- This ring is the turning half of a model helicopter's swashplate. It tilts on a ball joint round the mast and passes blade pitch upward at 1,600 rpm.
- Datum: the ball joint's centre. The joint's race is 19 mm across and 6 mm wide, centred there; its ball is 16 mm across.
- Four 5 mm link balls have their centres at radius 17 in the datum plane: three at 0, 120 and 240 degrees for the blades, one at 180 for the drive. Each stands 4 mm off its seat on an M2 screw that reaches 3.2 mm into the ring.
- A 20 x 27 x 4 mm ball bearing, from 6 to 10 mm below the datum, carries the fixed ring. That ring is 38 mm across and its top lies 5.5 mm below the datum.
- A stalled servo can push with 83 N along the mast.
- Twenty a year, for dusty outdoor use.

All diameters share one axis, so the ring is turned from 6061 and then tapped for the four ball screws.

The link balls fix the outside at 26 mm. With the race's seat inside, 3.5 mm of wall is left, just enough for the 3.2 mm of screw. Keeping the screws in the plane of the ball's centre means that tilting doesn't shift the blades' mean pitch.

The race is pressed in from above with 0.04 mm of interference, onto a lip with a 16.6 mm bore that clears the ball as the ring tilts. Below, a 19.97 mm spigot takes the bearing with 0.03 mm of play for retaining compound. A press fit would tighten such a thin bearing. The bond covers 251 mm², so 83 N is only 0.33 MPa. A 22 mm shoulder touches the bearing's inner ring alone and holds the turning body 0.5 mm above the fixed ring.

The model, in FreeCAD:

```python
"""Swash inner ring."""

import math
import FreeCAD as App
import Part
from FreeCAD import Vector

BLADES = 3
HARD_PRESS = 0.04
EDGE = 0.3  # edge break and lead-in of turned pieces
SWASH_BALL = (10, 19, 6)
SWASH_BEARING = (20, 27, 4)
BOND = 0.03  # play for the retaining compound that holds the swashplate's bearing against push and pull
INNER_R = 26 / 2

ARMS = [360 * k / BLADES for k in range(BLADES)]


def turned(points):
    """A turned piece from its closed (r, z) half section."""
    corners = [Vector(r, 0, z) for r, z in points]
    half = Part.Face(Part.makePolygon(corners + corners[:1]))
    return half.revolve(Vector(0, 0, 0), Vector(0, 0, 1), 360)


def radial(d, depth, r, z, *angles):
    """Drills that go inward from places on a cylinder."""
    drills = []
    for a in angles:
        out = Vector(math.cos(math.radians(a)), math.sin(math.radians(a)), 0)
        drills.append(Part.makeCylinder(d / 2, depth, out * r + Vector(0, 0, z), -out))
    return drills


def make_swash_inner_ring():
    bearing_r = (SWASH_BEARING[0] - BOND) / 2
    shoulder_r = 22 / 2
    bore_r = 16.6 / 2
    ball_r = (SWASH_BALL[1] - HARD_PRESS) / 2
    outside = [
        (bearing_r - EDGE, -10),
        (bearing_r, -10 + EDGE),
        (bearing_r, -6),
        (shoulder_r - EDGE, -6),
        (shoulder_r, -6 + EDGE),
        (shoulder_r, -5),
        (INNER_R - EDGE, -5),
        (INNER_R, -5 + EDGE),
        (INNER_R, 3 - EDGE),
        (INNER_R - EDGE, 3),
    ]
    inside = [
        (bore_r + EDGE, -10),
        (bore_r, -10 + EDGE),
        (bore_r, -3),
        (ball_r, -3),
        (ball_r, 3 - EDGE),
        (ball_r + EDGE, 3),
    ]
    ring = turned(outside + inside[::-1])
    return ring.cut(radial(2, 5, INNER_R, 0, *ARMS, 180))


result = make_swash_inner_ring()
Part.show(result)
```
